Oil can creep up round the copper stem of a transformer's 400 V bushing, and rain can run down it. One seal at the top of the porcelain stops both.
- Stem: 20 mm, smooth at the seal.
- The seal lies on a flat porcelain face with a 23 mm bore. A flat porcelain cap with a 22 mm bore presses on it.
- A hard ring round the seal, 37 mm inside and 3.2 mm thick, stops the cap. The seal must never fill this space, or the cap would not reach the ring.
- Pressure from inside: up to 17 kPa.
- Mineral oil, and temperatures from -25 to 100 °C.
- It is fitted over the stem's end by hand and stays for the transformer's life.
- 1800 a year.

A flat ring does this, die cut from 4 mm nitrile sheet. Nitrile stands mineral oil, and a plain ring needs no mould.

The hard ring holds the gap at 3.2 mm, so the seal is squeezed by 0.8 mm, or 20%. Its 19.5 mm bore is 0.5 mm under the stem, and it grips the copper before the cap comes down.

The outside is 32 mm. That gives a sealing face 4.5 mm wide on the porcelain, outside its 23 mm bore. It also leaves room to spread, as rubber changes shape but hardly loses volume. The ring's 506 mm² become 506 x 4 / 3.2 = 632 mm² when squeezed, which takes it to about 34.7 mm across. The space is 37 mm, so the cap lands on the hard ring with about 1 mm still free all round.

CAD program (FreeCAD, mm):

```python
"""LV stem seal."""

import FreeCAD as App
import Part
from FreeCAD import Vector

LV_SEAL = 4
SEAL_GRIP = 0.5
LV = dict(stem=20, pitch=2.5, hole=45, shed=44, waist=28, cap=23.5, rim=40, top=58, cap_top=83, stem_top=147, gasket=58, flats=36)
STEM_SEAL_W = 6


def ring(outer, bore, height):
    """A washer, disc, rod or tube standing on z = 0."""
    part = Part.makeCylinder(outer / 2, height)
    if bore:
        part = part.cut(Part.makeCylinder(bore / 2, height))
    return part


size = LV

result = ring(size["stem"] + 2 * STEM_SEAL_W, size["stem"] - SEAL_GRIP, LV_SEAL)
Part.show(result)
```
